This part forms both sides and the roof of a tall toy robot. It is lowered over a finished clockwork walker. The datum is the middle of its footprint, at its lower edge.

- Front and back panels are arches 35 mm wide and 59 mm high, with upper corners of 15 mm radius. They stand 27 mm apart and are welded to this part's edges.
- A deck, 32 mm wide and 27 mm deep, lies from 28.5 to 30 mm up and is welded inside.
- A winding shaft, 1.5 mm thick, sticks out to the right, 4.9 mm up and 3.8 mm forward. Its knob begins 18.5 mm from the middle and is already on.
- Ornaments to be welded on: a disc of 11.8 mm on the roof, 3 mm behind the middle, and a band 25 mm deep and 11.5 mm high on each side, centred 22.5 mm up.
- The panels, deck and ornaments are PETG, drawn with a 3D pen in 1.8 mm beads. The shaft is steel and the knob acetal.
- 5,000 a year.

One strip bent round the arch gives sides and roof without a seam at the shoulders. It is drawn flat in PETG, to weld to the panels, deck and ornaments, then warmed and bent round a former, smooth side inward.

The wall is 1.5 mm thick. That makes it 32 mm wide inside, to meet the deck's edges, and leaves 1 mm between its outside and the knob. Its beads run from front to back at a pitch of about 1.9 mm.

Ornaments would rock on these ridges, so flats 0.5 mm deep are melted among them: one of 12 mm on the roof, and one 11.7 mm high across each side. They leave 1 mm of wall.

The shaft and knob are there first, so the right side has a slot that is open below. It is 7 mm wide and 9 mm high, and clears the shaft by at least 1.1 mm.

The model, in CadQuery:

```python
"""Yellow figure hood, standing on its back edge: X runs to the robot's left, Y up and Z forward. The brief's datum is at (0, 15, 13.5)."""

import math
import cadquery as cq

DRUM_TOP = 43.5
BEAD = 1.8
BEAD_GAP = 0.1
PANEL_T, GROOVE = 1.5, 0.5
BODY_H = 30
BODY_TOP = DRUM_TOP + PANEL_T
BODY_BOTTOM = BODY_TOP - BODY_H
SHAFT_SLOT_W, SHAFT_SLOT_H, SHAFT_SLOT_Y = 7, 9, -2.2
DISC_12 = 11.8
YELLOW_BODY = (35, 30, 59)
YELLOW_CROWN_R = 15
BAND_H = 11.5
BAND_Z = 37.5
AERIAL_Y = 3

YELLOW_TOP = BODY_BOTTOM + YELLOW_BODY[2]
HALF = YELLOW_BODY[0] / 2
CROWN_FLAT = HALF - YELLOW_CROWN_R  # half the straight part of the crown
SPRING = YELLOW_TOP - YELLOW_CROWN_R  # where the sides meet the crown's curves


def inner_depth(depth):
    return depth - 2 * PANEL_T


def arch(by, depth):
    """A solid round-topped head, so much further in than the hood's outline."""
    return (
        cq.Workplane("XY", origin=(0, BODY_BOTTOM, 0))
        .box(2 * (HALF - by), YELLOW_BODY[2] - by, depth, centered=(True, False, False))
        .edges("|Z")
        .edges(">Y")
        .fillet(YELLOW_CROWN_R - by)
    )


def bead_at(distance):
    """The place on the beads' middle line this far round from the top of the hood."""
    radius = YELLOW_CROWN_R - BEAD / 2
    curve = abs(distance) - CROWN_FLAT
    if curve <= 0:
        return distance, SPRING + radius
    angle = min(curve / radius, math.pi / 2)
    x = CROWN_FLAT + radius * math.sin(angle)
    y = SPRING + radius * math.cos(angle) - max(curve - radius * math.pi / 2, 0)
    return math.copysign(x, distance), y


def bead_places():
    """The beads' centres, evenly spaced round an outline that closes below the foot."""
    width = YELLOW_BODY[0] - BEAD
    height = YELLOW_BODY[2] + 2 * BEAD - BEAD
    length = 2 * (width + height) - (4 - math.pi) * (YELLOW_CROWN_R - BEAD / 2 + BEAD_GAP)
    count = round(length / (BEAD + BEAD_GAP))
    places = [bead_at(k * length / count - CROWN_FLAT) for k in range(-(count // 2), count // 2 + 1)]
    return [(x, y) for x, y in places if y > BODY_BOTTOM + BEAD / 3]


depth = inner_depth(YELLOW_BODY[1])

# A strip bent round the outline, with its beads across it; it stands on its edge
beads = cq.Workplane("XY").pushPoints(bead_places()).circle(BEAD / 2).extrude(depth)
hood = arch(GROOVE, depth).union(beads).cut(arch(PANEL_T, depth))

# Flats among the hood's beads, where the pen melts an ornament in
aerial_seat = (
    cq.Workplane("XZ", origin=(0, YELLOW_TOP - GROOVE, depth / 2 - AERIAL_Y))
    .circle(DISC_12 / 2 + BEAD_GAP)
    .extrude(-PANEL_T)
)
hood = hood.cut(aerial_seat)
for side in (-1, 1):
    band_seat = (
        cq.Workplane("YZ", origin=(side * (HALF - GROOVE), BAND_Z, depth / 2))
        .rect(BAND_H + 2 * BEAD_GAP, depth + 2)
        .extrude(side * PANEL_T)
    )
    hood = hood.cut(band_seat)

shaft_slot = (
    cq.Workplane("YZ", origin=(-HALF, BODY_BOTTOM, depth / 2 - SHAFT_SLOT_Y))
    .rect(2 * SHAFT_SLOT_H, SHAFT_SLOT_W)
    .extrude(2 * PANEL_T, both=True)
    .edges("|X")
    .fillet(SHAFT_SLOT_W / 3)
)
hood = hood.cut(shaft_slot)

result = hood
```
